A status light shines down from under each motor of a spraying drone, and the pilot must see it from the ground, also from the side. Design its cover, which also holds the light.

The light is an LED with a 5 mm body, a 5.8 mm collar and a length of 5.3 mm; its leads go up into the housing. The housing has a flat, downward-facing boss 19 mm across with a 10 mm hole in its centre, 5 mm deep. The joint must keep out spray and rinsing water. Stubble and crop may knock the part. Expect sun, pesticide and fertiliser. We need 2,400 a year.

It has to pass light, take knocks and bear pesticide and sun, so I choose a UV-stabilised transparent polyamide (PA PACM12), injection-moulded and tinted green. Polycarbonate would also pass light and take knocks, but solvents in many pesticides craze and crack it, and sun yellows it unless it is stabilised.

A 9.9 mm spigot, 3 mm long, centres it in the 10 mm hole. The shoulder round the spigot is 17.5 mm across, which gives a broad ring to bond to the boss and keeps water out without screws.

The body stands 9 mm below the boss, so light also leaves through its sides. Its lower edge has a 6 mm radius; a stalk slides off it instead of catching.

The LED goes into a blind bore, 7.8 mm at the mouth, which its 5.8 mm collar passes with room for adhesive. The bore narrows by 1.5 degrees a side so that the core draws out. It leaves 2.5 mm of plastic in front of the LED. The mould parts at the shoulder, so the visible body has no line across it.

The part in CadQuery (millimetres):

```python
"""Lamp lens, in UV-stabilised transparent polyamide (PA PACM12), tinted green. It holds the status lamp."""

import math
import cadquery as cq

LENS_HOLE = 10


def tan(a):
    return math.tan(math.radians(a))


def turned(points):
    """A profile of (diameter, height) revolved about the Z axis."""
    return (
        cq.Workplane("XZ")
        .polyline([(d / 2, z) for d, z in points])
        .close()
        .revolve(360, (0, 0, 0), (0, 1, 0))
    )


lens = turned([(0, -9), (16, -9), (17.5, 0), (LENS_HOLE - 0.1, 0), (LENS_HOLE - 0.1, 3), (0, 3)])
lens = lens.faces("<Z").edges().fillet(6)
lens = lens.cut(turned([(0, 3), (7.8, 3), (7.8 - 2 * 9.5 * tan(1.5), 3 - 9.5), (0, 3 - 9.5)]))

result = lens
```
